- Forms the upper or lower edge of a solar panel's frame on a lander prototype; one design serves both.
- The frame is 1,640 × 990 mm outside. Two short members, 32 mm square, meet this one flush at the corners, which must be closed.
- A 1.5 mm sheet carrying a glass solar module is bonded along the front face.
- Datum: the middle of the rail. As the lower edge, it carries two lugs on its back at ±450 mm, joined for good. As the upper edge, it carries one, 5 mm from the middle, where a prop holds the panel.
- Force at that middle lug, square to the panel: 0.8 kN in a hard landing with drift. Short peaks, while the deck rings, are estimated at 1.8 kN.
- Outdoors. Four a year.

The upper edge governs, because a single prop holds it in the middle, exactly where a weld softens the metal. There I count on 105 MPa.

I use 6061-T6 box tube, 31.75 mm square with a 2.4 mm wall, sawn at 45 degrees to 1,640 mm on its long side. The mitres close the corners without end caps. The flat faces suit both the bonded sheet and the lugs.

With the panel's load spread along the rail, 0.8 kN bends it with 0.8 × 1,640 / 8 = 164 N m. The section modulus is 2,565 mm³, so that is 64 MPa.

The estimated 1.8 kN peak would give about 144 MPa in the rail alone, above the welded strength. The bonded sheet and glass share it by an amount I can't count on, so the first drop must show whether the rail stays straight.

A 4 mm vent in the inner face lets gas out while the frame is welded shut.

The part in build123d (millimetres):

```python
"""Panel long rail."""

from build123d import *

VENT_D = 4
PANEL_L = 1640
RAIL, RAIL_WALL = 31.75, 2.4
Y = Vector(0, 1, 0)


def frame(origin, z_dir, x_dir=None):
    return Plane(origin, x_dir=x_dir, z_dir=z_dir).location


def bore(at, d, depth):
    """A plain hole down the Z axis of a place."""
    add(Solid.make_cylinder(d / 2, depth, Plane(at * Pos(0, 0, -depth))), mode=Mode.SUBTRACT)


length = PANEL_L

with BuildPart() as rail:
    with BuildSketch(Plane.YZ):
        Rectangle(RAIL, RAIL)
        Rectangle(RAIL - 2 * RAIL_WALL, RAIL - 2 * RAIL_WALL, mode=Mode.SUBTRACT)
    extrude(amount=length / 2, both=True)
    with BuildSketch():
        Trapezoid(length, RAIL, 45)
    extrude(amount=RAIL, both=True, mode=Mode.INTERSECT)
    bore(frame((0, RAIL / 2, 0), Y), VENT_D, RAIL_WALL)

result = rail.part
```
